An upright steel channel on the back of a tow tractor houses the actuator of its coupling, and its open top needs a lid. The datum is an M8 bolt that runs across the channel and carries the actuator. The channel is 102 mm wide outside, ends 22 mm above the bolt, and reaches from 75 mm ahead of the bolt to 35 mm behind it. When power fails, someone must wind the actuator by hand from above: a 6 mm hexagon key goes straight down, on the centre line, 40 mm ahead of the bolt. The lid bears no load, only dust and the odd knock. 150 a year.

Nothing loads the lid, so 2 mm DC01 sheet is enough, laser-cut and bent twice into an upside-down channel. It is 110 mm long, the same as the mast it covers, and 103 mm wide inside, 1 mm more than the mast. Paint on the four faces that meet takes about 0.3 mm, and lid and mast may each be bent 0.3 mm off size, 0.9 mm in all, so a lid 102 mm wide inside could jam on the mast. The bolt draws the sides in.

The bolt that carries the actuator is there already, so it holds the lid too. Each side reaches 14 mm below the bolt's axis and has a 9 mm hole for it. No further screws or threads are needed.

The top stands 2 mm above the mast's edge. The bends have a 2 mm inside radius, and without that gap they would ride on the mast's corners and push the bolt holes out of line.

A 12 mm hole in the top, 40 mm ahead of the bolt, lets the 6 mm key through with room to find its socket. The ends stay open, because the mast's rear wall closes most of one and the tractor's tail stands before the other.

The model, in FreeCAD:

```python
"""Mast cap."""

import FreeCAD as App
import Part
from FreeCAD import Vector

CLEAR = {3: 3.4, 4: 4.5, 5: 5.5, 6: 6.6, 8: 9, 10: 11, 12: 13.5}  # ISO 273 clearance holes
KEY_HOLE = 12
SKIN = 2  # all body panels
BRACKET_T = 3
FIT_GAP = 3
TAIL_Y = 768
CHASSIS_END = TAIL_Y - FIT_GAP
HITCH_T = 15
JAW_Y0 = CHASSIS_END + HITCH_T
PIN_Y = 855
MAST_HALF, MAST_Y0, MAST_Y1, MAST_Z1, ACTUATOR_EYE_Z = 48, JAW_Y0, PIN_Y + 32, 545, 523
ACTUATOR_MOTOR_Y = -40
CAP_PLAY = 1  # in width, for paint and bending errors; the bolt draws the sides in


def rounded_block(half, y0, y1, z0, z1, r):
    """A block centred on x = 0, with its two long top edges rounded."""
    block = Part.makeBox(2 * half, y1 - y0, z1 - z0, Vector(-half, y0, z0))
    edges = [e for e in block.Edges if abs(e.CenterOfMass.z - z1) < 0.01 and abs(abs(e.CenterOfMass.x) - half) < 0.01]
    return block.makeFillet(r, edges)


half, top = MAST_HALF + BRACKET_T + CAP_PLAY / 2, MAST_Z1 - ACTUATOR_EYE_Z + SKIN
y0, y1 = MAST_Y0 - PIN_Y, MAST_Y1 + BRACKET_T - PIN_Y

# Folded sheet with an inside bend radius of SKIN
outer = rounded_block(half + SKIN, y0, y1, -14, top + SKIN, 2 * SKIN)
inner = rounded_block(half, y0 - 1, y1 + 1, -15, top, SKIN)
cap = outer.cut(inner)

cap = cap.cut(Part.makeCylinder(CLEAR[8] / 2, 4 * half, Vector(-2 * half, 0, 0), Vector(1, 0, 0)))
# a hexagon key winds the actuator through here without power
cap = cap.cut(Part.makeCylinder(KEY_HOLE / 2, SKIN + 2, Vector(0, ACTUATOR_MOTOR_Y, top - 1)))

result = cap
Part.show(result)
```
